A window robot wipes with round cloths, and the user pulls each one off with its carrier to wash it. Design that carrier. Heights are from the glass, radii from the pad's axis.

- The cloth is a cap 149 mm across, 15 high and 4 thick, with an elastic hem that closes to 110 mm behind the carrier.
- The driving wheel has a ring of 52 mm outer and 50 mm inner radius, from height 4 up to a flange at 16.9, which is flat out to 54.4 mm radius. Inside, at height 11, the ring steps back by 0.6 mm.
- The ring's lower edge has 24 notches, 3.5 mm wide and 2.3 deep, the first 7.5° from a spoke. Twelve spokes lie inside it, 30° apart, up to 2.1 mm wide and from height 4 to 11. Behind the wheel, just inside the ring's radius, the robot's fixed body begins at height 20.7.
- Torque reaches 1.8 N m. Suction presses the wheel on with 32 N, and air mustn't leak between the two.
- It goes on and off by hand, wet, without looking; 100,000 a year.

Hooks that flex at every wash call for polypropylene, moulded in one piece. The outer rim is rounded and 141 mm across, to fill the cloth, with 24 ribs behind it.

A collar slides over the wheel's ring with about 0.2 mm of play and ends at 16.9 mm, against the flange. Suction closes that joint, so it needs no gasket.

24 tabs fit the notches. At 1.8 N m they share 1.8 / 0.0503 = 36 N, or 1.5 N each. Six hooks snap over the step inside the ring. Each bends 0.4 mm over 5.6 mm at 1.05 mm thickness, a strain of 1.5 × 1.05 × 0.4 / 5.6² = 2 %. Their sloping flanks let a hand pull the ring off again.

Tabs and hooks fit only in line with the notches. Three taller, pointed blades meet the spokes first and turn the ring into line as it is pushed on.

CAD program (FreeCAD, mm):

```python
"""Holder ring."""

import math
import FreeCAD as App
import Part
from FreeCAD import Vector

WALL, THIN, DRAFT = 2, 1.8, 1
CLOTH_R = 74.5
CLOTH_T = 4
CLOTH_H = 15
HOLDER_R, HOLDER_TOP, COLLAR_TOP, HOLDER_PLAY = CLOTH_R - CLOTH_T, 10.5, 16.9, 0.2
RING_R = 52
SPOKE_TOP = 11
POCKETS = 24
TAB_D, TAB_R, TAB_H = 3, 50.3, 2
CATCHES, CATCH_W, CATCH_T, CATCH_BARB, BRIDGE = 6, 9, 1.05, 0.5, (3.4, 16)
GUIDES, GUIDE_HALF, GUIDE_SHOULDER, GUIDE_SLOPE = 3, 11.3, 9.8, 40
Z = Vector(0, 0, 1)


def tan(degrees):
    return math.tan(math.radians(degrees))


def disc(d, z0, z1):
    """Plain cylinders between two heights."""
    return Part.makeCylinder(d / 2, abs(z1 - z0), Vector(0, 0, min(z0, z1)))


def peg(d, root, tip, draft=DRAFT):
    """Drafted posts or core pins, d across at the tip."""
    radii = (d / 2 + abs(tip - root) * tan(draft), d / 2)
    return Part.makeCone(*(radii if tip > root else radii[::-1]), abs(tip - root), Vector(0, 0, min(root, tip)))


def polygon(points):
    return Part.Face(Part.makePolygon(points + points[:1]))


def drafted(length, width, x, root, tip, draft=DRAFT):
    """A prism with the given size at its root, which narrows towards its tip."""
    wires = []
    for z, inset in ((root, 0), (tip, abs(tip - root) * tan(draft))):
        a, b = length / 2 - inset, width / 2 - inset
        corners = [Vector(x + i * a, j * b, z) for i, j in ((-1, -1), (1, -1), (1, 1), (-1, 1))]
        wires.append(Part.makePolygon(corners + corners[:1]))
    return Part.makeLoft(wires, True, True)


def lathe(*points):
    """Revolves a profile of (radius, z) about Z, with the seam at -X."""
    return polygon([Vector(-r, 0, z) for r, z in points]).revolve(Vector(0, 0, 0), Z, 360)


def polar(shape, count, start=0):
    """Copies of a shape spaced evenly about Z."""
    return [shape.rotated(Vector(0, 0, 0), Z, start + i * 360 / count) for i in range(count)]


def holder_tab():
    """A radial slot shape with round ends."""
    r = TAB_D / 2
    x0, x1 = TAB_R - 1.5, TAB_R + 1.5
    a, b = Vector(x0, -r, CLOTH_T), Vector(x1, -r, CLOTH_T)
    c, d = Vector(x1, r, CLOTH_T), Vector(x0, r, CLOTH_T)
    wire = Part.Wire([
        Part.LineSegment(a, b).toShape(),
        Part.Arc(b, Vector(x1 + r, 0, CLOTH_T), c).toShape(),
        Part.LineSegment(c, d).toShape(),
        Part.Arc(d, Vector(x0 - r, 0, CLOTH_T), a).toShape(),
    ])
    return Part.Face(wire).extrude(Vector(0, 0, TAB_H))


def holder_catch():
    """A hook on a bridge between two tabs; its 35 degree flank draws the holder home, and lets a hand pull it off again."""
    face = RING_R - WALL - 0.1
    back, inner = face - CATCH_T, face - BRIDGE[0]
    hook = lathe((back, CLOTH_T + TAB_H), (face - 0.06, CLOTH_T + TAB_H), (face, SPOKE_TOP - 0.1), (face + CATCH_BARB, SPOKE_TOP + 0.6), (face + CATCH_BARB, SPOKE_TOP + 1),
                 (face - 0.3, SPOKE_TOP + 2.7), (back + 0.12, SPOKE_TOP + 2.7))
    hook = hook.common(drafted(10, CATCH_W, face, CLOTH_T, COLLAR_TOP))
    bridge = lathe((inner, CLOTH_T), (face - 0.06, CLOTH_T), (face - 0.06, CLOTH_T + TAB_H), (inner, CLOTH_T + TAB_H))
    bridge = bridge.common(Part.makeBox(10, BRIDGE[1], TAB_H, Vector(face - 5, -BRIDGE[1] / 2, CLOTH_T)))
    return hook.fuse(bridge).removeSplitter()


def holder_guide():
    """A pointed blade on two tabs. It meets a spoke before the hooks do, and turns the holder until hooks and tabs are in line."""
    face, root = RING_R - WALL - 0.3, CLOTH_T + TAB_H
    point = GUIDE_SHOULDER + GUIDE_HALF * tan(GUIDE_SLOPE)
    blade = lathe((face - 1.6, CLOTH_T), (face, CLOTH_T), (face, root), (face - 0.35, point), (face - 1.45, point), (face - 1.6, root))
    half = [(GUIDE_HALF, CLOTH_T), (GUIDE_HALF, root), (GUIDE_HALF - 0.06, GUIDE_SHOULDER), (0.15, point - 0.2)]
    outline = half + [(-y, z) for y, z in half[::-1]]
    gable = polygon([Vector(0, y, z) for y, z in outline]).extrude(Vector(RING_R, 0, 0))
    return blade.common(gable).removeSplitter()


rim = HOLDER_R - 2.7
holder = disc(2 * HOLDER_R, CLOTH_T, CLOTH_H - CLOTH_T)
holder = holder.makeFillet((CLOTH_H - 2 * CLOTH_T) / 2 - 0.1, [e for e in holder.Edges if isinstance(e.Curve, Part.Circle)])
holder = holder.cut(disc(2 * HOLDER_R + 2, HOLDER_TOP, CLOTH_H))
holder = holder.cut(peg(2 * rim, HOLDER_TOP, CLOTH_T + THIN))
holder = holder.fuse(peg(2 * (RING_R + WALL), CLOTH_T + THIN, COLLAR_TOP)).removeSplitter()
rib = drafted(rim - RING_R - 1, 1.3, (rim + RING_R) / 2 + 1, CLOTH_T + THIN, HOLDER_TOP)
holder = holder.fuse(polar(rib, POCKETS)).removeSplitter()
# Suction presses the wheel's back on the collar, which seals there; the tabs key into the wheel, and six hooks snap over its ledge
bore = RING_R + HOLDER_PLAY
holder = holder.cut(lathe((0, CLOTH_T), (bore - 0.1, CLOTH_T), (bore - 0.1, CLOTH_T + TAB_H), (bore + 0.02, COLLAR_TOP - 0.6), (bore + 0.35, COLLAR_TOP), (0, COLLAR_TOP)))
holder = holder.fuse(polar(holder_tab(), POCKETS, 180 / POCKETS)).removeSplitter()
holder = holder.fuse(polar(holder_catch(), CATCHES, 360 / POCKETS)).removeSplitter()
holder = holder.fuse(polar(holder_guide(), GUIDES, 3 * 360 / POCKETS)).removeSplitter()

result = holder
Part.show(result)
```
